A 6.5 mm glass capillary leads ions from the spray into vacuum, through hot nitrogen. This housing carries the capillary and the gas heater, and closes the vacuum. Distances run forward from the vacuum block's front face:

- **Block:** 64 mm bore, with a 64 × 2 mm seal ring in its face. Four M5 threads round it, 41.5 mm off the axis and at 45° to the vertical, take the housing's screws. Air presses the housing on with 0.1 MPa × π/4 × 64² = 320 N.
- **Capillary holder:** M16 × 1, entering from the vacuum side at -3 mm and 9.9 mm long. It retains the capillary's 6 × 2 mm O-ring.
- **Ceramic gas tube:** 9.95 mm outside, from 25 to 142 mm.
- **Heater on that tube:** 18 mm across, from 55 to 115 mm, up to 400 °C. Its 3 mm tail leaves sideways at 59 mm and cannot be detached.
- **Source mount:** back at 116.5 mm, centred by a 54.1 × 3 mm recess. Four M4 screws, 21 mm off the axis, pull it towards the housing.

Cold nitrogen arrives from above in a 1/8 in tube. Yearly need: 500.

Nearly every surface is round and must share one axis, so the housing is turned from 6061, from both ends. The slot and screw holes follow.

- **Vacuum end:** a 63.9 mm spigot centres it in the block, and a 94 × 10 mm flange presses on the seal ring.
- **Capillary seal:** a 9.7 mm seat leaves 1.6 mm for the 2 mm cord, a squeeze of 20%.
- **Gas:** the M5 port opens into an 8 mm chamber between O-ring and heater, so cold nitrogen shields the rubber.
- **Tube seat:** 10 mm across and 10 mm long. It ends 20 mm before the heater, which spares the cement the worst heat.
- **Heater room:** a 30 mm bore leaves 6 mm of air round the heater.
- **Slot:** 8 mm wide and open at the front, so the heater slides in with its tail attached.
- **Front end:** the 54 mm body has a 12 mm wall there, with the M4 threads in its middle. It reaches 3 mm into the mount.

The part in FreeCAD (millimetres):

```python
"""Desolvation housing.

z = 0 is the spigot's end, 3 mm behind the vacuum block's front face.
Places along the axis, such as MAN_FRONT (that face), are given from the cabinet's middle; HOUSING_X is taken off them.
"""

import math

import FreeCAD as App
import Part
from FreeCAD import Vector

# The housing's frame: z runs forward along the ion axis, y is up
FWD = Vector(0, 0, 1)
UP = Vector(0, 1, 0)
PITCH = {2.5: 0.45, 3: 0.5, 4: 0.7, 5: 0.8, 6: 1, 8: 1.25, 10: 1, 16: 1.5, 22: 1.5, 30: 1.5}


def bolt_circle(x, radius, count, start=45):
    angles = [math.radians(start + 360 * k / count) for k in range(count)]
    return [Vector(radius * math.cos(a), radius * math.sin(a), x - HOUSING_X) for a in angles]


DEPTH = 600
SHEET = 1.5
FRONT = DEPTH / 2 + SHEET
MAN_FRONT = 185
STAGE_D = 64
HOUSING_X, HOUSING_D, HOUSING_FLANGE, GAS_X, HEATER_SEAT = MAN_FRONT - 3, 54, 10, 203, 220
REGISTER = 3  # the housing's end centres the source mount
TAIL_X = 244
TAIL_SLOT = (72, 8, 3.5)
TAIL_SLOT_X = TAIL_X + TAIL_SLOT[0] / 2 - 4
TUBE_SEAT = 10
INSULATOR_X = 330
HOUSING_SCREWS = bolt_circle(MAN_FRONT + HOUSING_FLANGE, 41.5, 4)
INSULATOR_SCREWS = bolt_circle(INSULATOR_X + 3, 21, 4)
GAS_PORT = Vector(0, HOUSING_D / 2 - 1, GAS_X - HOUSING_X)


def stepped(z, *steps):
    """Cylinders of (diameter, length), one on another from z up."""
    cylinders = []
    for d, length in steps:
        cylinders.append(Part.makeCylinder(d / 2, length, Vector(0, 0, z)))
        z += length
    return cylinders[0].multiFuse(cylinders[1:]).removeSplitter()


def holes(spots, way, d, depth):
    """Cylinders from the spots down, against way."""
    return [Part.makeCylinder(d / 2, depth, spot, way * -1) for spot in spots]


def tapped(spots, way, d, screw):
    """Blind threads for screws of that length: two pitches of spare thread, two more of core hole."""
    return (holes(spots, way, d, screw + 2 * PITCH[d])
            + holes(spots, way, d - PITCH[d], screw + 4 * PITCH[d]))


length, seat = FRONT + REGISTER - HOUSING_X, HEATER_SEAT - HOUSING_X
housing = stepped(0, (STAGE_D - 0.1, 3), (94, HOUSING_FLANGE), (HOUSING_D, length - 3 - HOUSING_FLANGE))

# M16 x 1 for the cap holder, the capillary's O-ring seat, gas room, the heater tube's seat, heater room
cuts = [stepped(0, (16, 8), (15, 2), (9.7, 2.6), (6.8, 5.4), (8, 10), (TUBE_SEAT, seat - 28), (30, length))]
# the drill's point and the glass's bevel lead the capillary in
cuts.append(Part.makeCone(0, 4, 18 - 15.6, Vector(0, 0, 15.6)))
cuts += holes(HOUSING_SCREWS, FWD, 5.5, HOUSING_FLANGE)
cuts += tapped(INSULATOR_SCREWS, FWD, 4, 45)
cuts.append(Part.makeCylinder(12 / 2, 2, GAS_PORT, UP))
cuts += tapped([GAS_PORT], UP, 5, 3)
cuts += holes([GAS_PORT], UP, 3, 24)

# The tail slot, open to the left and to the front
w, h, r = TAIL_SLOT
slot = Part.makeBox(HOUSING_D, h, w, Vector(-HOUSING_D, -h / 2, TAIL_SLOT_X - HOUSING_X - w / 2))
cuts.append(slot.makeFillet(r, [e for e in slot.Edges if e.BoundBox.XLength > 1]))

for tool in cuts:
    housing = housing.cut(tool)

result = housing.removeSplitter()
Part.show(result)
```
